A thumb moves each control stick of a handheld toy controller by this cap.

- It sits on a round ABS spigot, 4.4 mm across and 3.6 mm high, which tapers over its last 0.7 mm. The spigot rises from a flat shoulder 6.3 mm across.
- The stick tilts 25 degrees every way about a point 16.7 mm below the shoulder. To clear the housing, stay within 10 mm across at the foot.
- Top at most 12 mm above the shoulder.
- The thumb pushes sideways with about 1 N and must not slip, also when it rests on top. The cap may not turn or come off.
- Dry indoor use, sweaty hands.
- 400,000 a year.

The thumb needs grip on two faces, the side and the top. I mould the knob in ABS, which also glues well to the ABS spigot. Glue is needed because a round spigot can't stop the knob turning.

The bore is 4.6 mm wide just inside its mouth and 4.5 mm at the end, which lies beyond the spigot. Along the spigot's straight 2.9 mm, 0.07 to 0.1 mm a side is left for glue. It is 4.9 mm deep against a 3.6 mm spigot; the foot seats on the shoulder, and surplus glue has somewhere to go.

The body is 8 mm across, with thirty fine upright ribs that bring it to 8.4 mm. They run in the direction of pull, so the mould needs no slides. Ten teeth form a crown round the top, 9.4 mm above the shoulder, where a thumb tip catches. Without draft, the teeth's flanks could scuff or hold the knob in the cavity over the 3.2 mm they stand above the body. So each flank leans in by 0.6 degrees, which takes 0.03 mm off it at the top. The parting is at the foot, away from the skin.

CAD program (CadQuery, mm):

```python
"""Stick knob."""

import math
import cadquery as cq

FINE_DRAFT = 0.6
SPIGOT_R = 2.2
KNOB_R = 4
KNOB_RIBS = 30
KNOB_TEETH = 10


def tan(degrees):
    return math.tan(math.radians(degrees))


def turned(profile):
    """A solid of revolution about z through (radius, z)."""
    return cq.Workplane("XZ").polyline(profile).close().revolve(360, (0, 0, 0), (0, 1, 0))


ribbed, crown = 5.7, 9.4
knob = (
    turned([(0, 0), (KNOB_R, 0), (KNOB_R - 0.1, ribbed + 0.5), (0, ribbed + 0.5)])
    .faces(">Z")
    .edges()
    .fillet(0.5)
)
ribs = (
    cq.Workplane("XY")
    .polarArray(KNOB_R - 0.15, 0, 360, KNOB_RIBS)
    .circle(0.35)
    .extrude(ribbed, taper=FINE_DRAFT)
)
knob = knob.union(ribs)

tooth_profile = (
    cq.Sketch()
    .polygon([(2.2, ribbed), (3.6, ribbed), (3.55, crown - 0.9), (3.1, crown), (2.25, crown), (2.2, ribbed)])
    .vertices(cq.selectors.NearestToPointSelector((3.55, crown - 0.9, 0)))
    .fillet(1.2)
    .reset()
    .vertices(cq.selectors.NearestToPointSelector((3.1, crown, 0)))
    .fillet(0.3)
    .reset()
)
tooth = cq.Workplane("XZ").placeSketch(tooth_profile).revolve(360 / KNOB_TEETH, (0, 0, 0), (0, 1, 0))
# Cut to 22 degrees at the body's top, from where both flanks lean in for draft
for angle, s in ((math.radians(7), 1), (math.radians(29), -1)):
    flank = cq.Plane(
        origin=(0, 0, ribbed + 0.5),
        xDir=(math.cos(angle), math.sin(angle), 0),
        normal=(-s * math.sin(angle), s * math.cos(angle), -tan(FINE_DRAFT)),
    )
    tooth = tooth.intersect(cq.Workplane(flank).rect(20, 20).extrude(10))
for k in range(KNOB_TEETH):
    knob = knob.union(tooth.rotate((0, 0, 0), (0, 0, 1), k * 360 / KNOB_TEETH))

knob = knob.cut(
    turned([(0, 0), (SPIGOT_R + 0.35, 0), (SPIGOT_R + 0.1, 0.3), (SPIGOT_R + 0.05, 4.9), (0, 4.9)])
)

result = knob
```
